Three crank ends in a bread slicer turn on pins fixed in oak, and one pin should serve all three places: 3,000 a year. Measure from where the head bears in the wood.

In two places the pin passes through 14 mm of oak, then into a 5 mm thick steel web that starts at 14.5 mm. An M3 × 8 countersunk screw, its top level with the web's far face, must tighten on the pin's end and leave the web free, so that web and pin also hold the frame together. In the third place the web lies from 5.5 to 10.5 mm, in a slot that starts at 4.5 mm, with oak on both sides, and the wood ends at 18.5 mm.

The webs' holes are 5.00 mm; the two that take a screw have a 7.4 mm, 90° countersink in the far face, wider than the screw's head. The oak is drilled 4.9 mm, with a 7.2 mm recess whose floor is a 118° drill cone. In the third place the recess has only 1.5 mm of depth for the head. Each pin carries up to 85 N sideways. It mustn't turn or work loose as the oak dries.

All three places accept a length of 18 mm under the head. That stays inside the wood in the slotted place, and elsewhere ends 1.5 mm short of the web's far face. There the M3 screw's cone seats in a 3.7 mm countersink in the pin's end, so tightening it doesn't pinch the web.

The pin is turned from free-cutting steel, 11SMnPb30, tapped and parted off in one chucking, then blackened. Its diameter is 4.96 mm, which gives 0.04 mm of play in the web. For the first 4 mm under the head it is knurled to bite in the 4.9 mm hole. The knurl, which the program doesn't draw, must go no further: in the slotted place the oak under the head ends at 4.5 mm, and the web beyond it needs a plain pin to turn on.

The head is 7 mm wide and 1.5 mm thick, flush in the shallowest recess. Its underside is a cone that matches the one the drill leaves, so it bears over its full width and can't pull through.

The thread is 9 mm deep for 6.5 mm of screw. A 0.3 mm chamfer helps the pin into the web.

The part in CadQuery (millimetres):

```python
"""Pivot pin. The cone under its head starts at Z = 0."""

from math import radians, tan
import cadquery as cq

PIN_D, PIN_L, PIN_HEAD_D, PIN_HEAD_T, PIN_CHAMFER = 4.96, 18, 7, 1.5, 0.3
PIN_THREAD = 3
PIN_THREAD_L = 9
PIN_MOUTH = 3.7
DRILL_POINT = 118
POINT_SLOPE = radians(90 - DRILL_POINT / 2)
PIN_CONE = (PIN_HEAD_D - PIN_D) / 2 * tan(POINT_SLOPE)

pin = (
    cq.Workplane("XZ")
    .polyline([
        (0, -PIN_HEAD_T),
        (PIN_HEAD_D / 2, -PIN_HEAD_T),
        (PIN_HEAD_D / 2, 0),
        (PIN_D / 2, PIN_CONE),
        (PIN_D / 2, PIN_L - PIN_CHAMFER),
        (PIN_D / 2 - PIN_CHAMFER, PIN_L),
        (0, PIN_L),
    ])
    .close()
    .revolve(360, (0, 0), (0, 1))
    .faces(">Z")
    .workplane(origin=(0, 0, PIN_L))
    .cskHole(PIN_THREAD, PIN_MOUTH, 90, depth=PIN_THREAD_L)
)

result = pin
```
